- Closes the back of a switch handle, shuts in its padlock slider and carries the lock pin.
- Datum: handle axis, y up; z = 0 is the back of the handle's dial, forward positive.
- Handle: 28.8 mm dial with a 9.2 mm square socket, 4.2 mm deep, round a 5 mm square steel shaft.
- Behind: the selector's 9.5 mm end face at z = -1 clamps this part to the handle. The fixed front cover begins at z = -1.3.
- Lock pin: 3 mm, at y = -13.4, sliding 6.5 mm. Its spring, 4.2 mm outside, needs a seat at z = 2.
- Slider: 11.4 to 12.9 mm wide, from y = -10.2 out to 16.6 mm radius. It must stop at z = 2 when pushed in.
- Load: with the padlock on, 4 Nm at the handle puts 4 / 0.0134 = 300 N across the pin.
- Indoors, handled daily. One per switch, 30,000 a year.

Only 1.3 mm lies between dial and cover, so the hub is a plate 1 mm thick that turns 0.3 mm clear of the cover. It is a 29 mm disc, drawn out to 16.6 mm radius at the bottom to close the slider's way.

One millimetre would be a poor bearing for the lock pin. A round pad, 6 mm across and 2 mm high, makes the bore 3 mm long, and 300 N then presses with 300 / (3 × 3) = 33 MPa on average. The pin overhangs, so the pressure is higher at the bore's back edge and needs a test. The pad's top is also the spring's seat and the slider's stop.

The same load tries to turn the hub against the handle. A boss 9 mm square and 4 mm high keys it into the dial's socket, and a square hole fits it over the shaft with 0.2 mm play. A small tab stands beside the dial.

Every feature lies along the axis, so it is injection moulded without slides.

CAD program (FreeCAD, mm):

```python
"""Handle hub."""

from math import radians, tan

import FreeCAD as App
import Part
from FreeCAD import Vector

DRAFT = 0.6
WALL = 1.6
RIB = 2
PLAY, FIT = 0.2, 0.1
DRIVE = 5
DIAL_R = 14.4
BACKING_T = 1
EYE_Y = -10
TAB = [(13.5, 0), (15.3, 0.2), (16, 1.2), (15.3, 3.2), (13.5, 3.4)]
SLIDER_R = 16.6
SLIDER_W = 11.4
SLIDER_FLARE = 13.6
BOSS = 9
BOSS_L = 4
LOCK_Y = -13.4
LOCK_PAD = 2
LOCK_PIN_D = 3


def polygon(points, z=0):
    """A closed wire through the points, at height z."""
    return Part.makePolygon([Vector(x, y, z) for x, y in points + points[:1]])


def post(d, z0, z1):
    """A round boss or hole for the lock pin, d across, from z0 up to z1."""
    return Part.makeCylinder(d / 2, z1 - z0, Vector(0, LOCK_Y, z0))


def square_post(side, z0, z1, draft):
    """A square boss or socket, side across at z0 and narrowing toward z1."""
    sections = []
    for z in (z0, z1):
        h = side / 2 - abs(z - z0) * tan(radians(draft))
        sections.append(polygon([(-h, -h), (h, -h), (h, h), (-h, h)], z))
    return Part.makeLoft(sections, True, True)


def slider_outline(grow, radius):
    """The lock slider's section, with a guide groove in each side."""
    near, far, top = SLIDER_W / 2 + grow, SLIDER_FLARE / 2 + grow, EYE_Y - PLAY + grow
    outline = Part.Face(polygon([(-far, -SLIDER_R - 1), (far, -SLIDER_R - 1), (near, top), (-near, top)]))
    outline = outline.common(Part.Face(Part.Wire(Part.makeCircle(radius))))
    length, width = 2.8 - 2 * grow, WALL - 2 * grow
    for x in (-SLIDER_FLARE / 2, SLIDER_FLARE / 2):
        outline = outline.cut(Part.makePlane(length, width, Vector(x - length / 2, LOCK_Y - width / 2, 0)))
    return outline


# black backing of the dial
hub = Part.makeCylinder(DIAL_R + FIT, BACKING_T, Vector(0, 0, -BACKING_T))
hub.rotate(Vector(0, 0, 0), Vector(0, 0, 1), -90)  # seam inside the slider
slider = slider_outline(0, SLIDER_R).translated(Vector(0, 0, -BACKING_T))
hub = hub.fuse(slider.extrude(Vector(0, 0, BACKING_T))).removeSplitter()

# bearing of the lock pin
hub = hub.fuse(post(2 * LOCK_PIN_D, 0, LOCK_PAD)).removeSplitter()
hub = hub.cut(post(LOCK_PIN_D + PLAY, -BACKING_T, LOCK_PAD))

# tab beside the dial
tab = Part.Face(polygon(TAB, -BACKING_T)).extrude(Vector(0, 0, RIB))
tab = tab.cut(Part.makeCylinder(DIAL_R + FIT, RIB, Vector(0, 0, -BACKING_T)))
hub = hub.fuse(tab).removeSplitter()

hub = hub.fuse(square_post(BOSS, 0, BOSS_L, DRAFT)).removeSplitter()  # keys it to the handle
hub = hub.cut(square_post(DRIVE + PLAY, BOSS_L, -BACKING_T, -DRAFT))

result = hub
Part.show(result)
```
